- Guards a propeller shaft's face seal against weed and line.
- Datum: the aft face of the tail's end cone, measured aft.
- End cone: Ø50.8 at its face, narrowing at 7° a side. Three M3 threads on a radius of 17 mm, one of them at the top.
- Seal head, turning at 2,200 rpm: Ø21 up to 9 mm, then Ø24 up to 15 mm. The plate goes on after it.
- Propeller hub: Ø49, starts at 4.5 mm and turns.
- Sea water at 300 m on both sides, so no pressure load.
- Annual need: 20.

The plate has 4.5 mm between a fixed cone and a turning hub, and must pass over the seal's 24 mm end. It is a ring 3 mm thick, which leaves 1.5 mm to the hub. Its rim carries on the cone's 7° slope, so there is no step to catch weed.

The bore is 25 mm: 0.5 mm a side when it slips over the seal head. Once home it stands round the 21 mm part, so the running gap is 2 mm. That stops weed and cord but not thin fishing line, which is the price of fitting a one-piece ring last.

It is turned from 6061-T6, tumbled, hard anodised and painted. The three screws are countersunk so that nothing stands out toward the hub. Their heads take 1.7 mm of the thickness and leave 1.3 mm under them.

The part in CadQuery (millimetres):

```python
"""Seal plate."""

import math
import cadquery as cq

HULL_D = 205
TOP = 90
SHOULDER_AT, SHOULDER_R, SHOULDER_SLOPE, NECK_R, NECK_SLOPE = 2360, 260, 34, 150, 7  # the cone: two arcs and a straight
CONE_END = 2637
SEAL_PLATE_T = 3
FACE_HEAD_D = 24
PLATE_SCREW_R = 17
PLATE_SCREWS = 3


def polar(r, angle):
    return r * math.cos(math.radians(angle)), r * math.sin(math.radians(angle))


CLEARANCE = {3: 3.4, 4: 4.5, 5: 5.5}


def countersunk(piece, d):
    """Holes for ISO 10642 screws whose heads end at the workplane."""
    return piece.cskHole(CLEARANCE[d], 2.24 * d, 90)


SHOULDER_END = (SHOULDER_AT + polar(SHOULDER_R, SHOULDER_SLOPE)[1], HULL_D - 2 * (SHOULDER_R - polar(SHOULDER_R, SHOULDER_SLOPE)[0]))
NECK_END = (SHOULDER_END[0] + polar(NECK_R, SHOULDER_SLOPE)[1] - polar(NECK_R, NECK_SLOPE)[1], SHOULDER_END[1] - 2 * (polar(NECK_R, NECK_SLOPE)[0] - polar(NECK_R, SHOULDER_SLOPE)[0]))


def neck_d(x):
    """The diameter of the cone's straight end at a station."""
    return NECK_END[1] - 2 * (x - NECK_END[0]) * math.tan(math.radians(NECK_SLOPE))


PLATE_HOLES = [polar(PLATE_SCREW_R, TOP + k * 360 / PLATE_SCREWS) for k in range(PLATE_SCREWS)]
SEAL_PLATE_INSIDE = FACE_HEAD_D + 1  # keeps line and weed from the seal

piece = (
    cq.Workplane("XZ")
    .polyline([
        (SEAL_PLATE_INSIDE / 2, 0),
        (neck_d(CONE_END) / 2, 0),
        (neck_d(CONE_END + SEAL_PLATE_T) / 2, SEAL_PLATE_T),
        (SEAL_PLATE_INSIDE / 2, SEAL_PLATE_T),
    ])
    .close()
    .revolve(360, (0, 0, 0), (0, 1, 0))
)

result = countersunk(piece.faces(">Z").workplane(origin=(0, 0, 0)).pushPoints(PLATE_HOLES), 3)
```
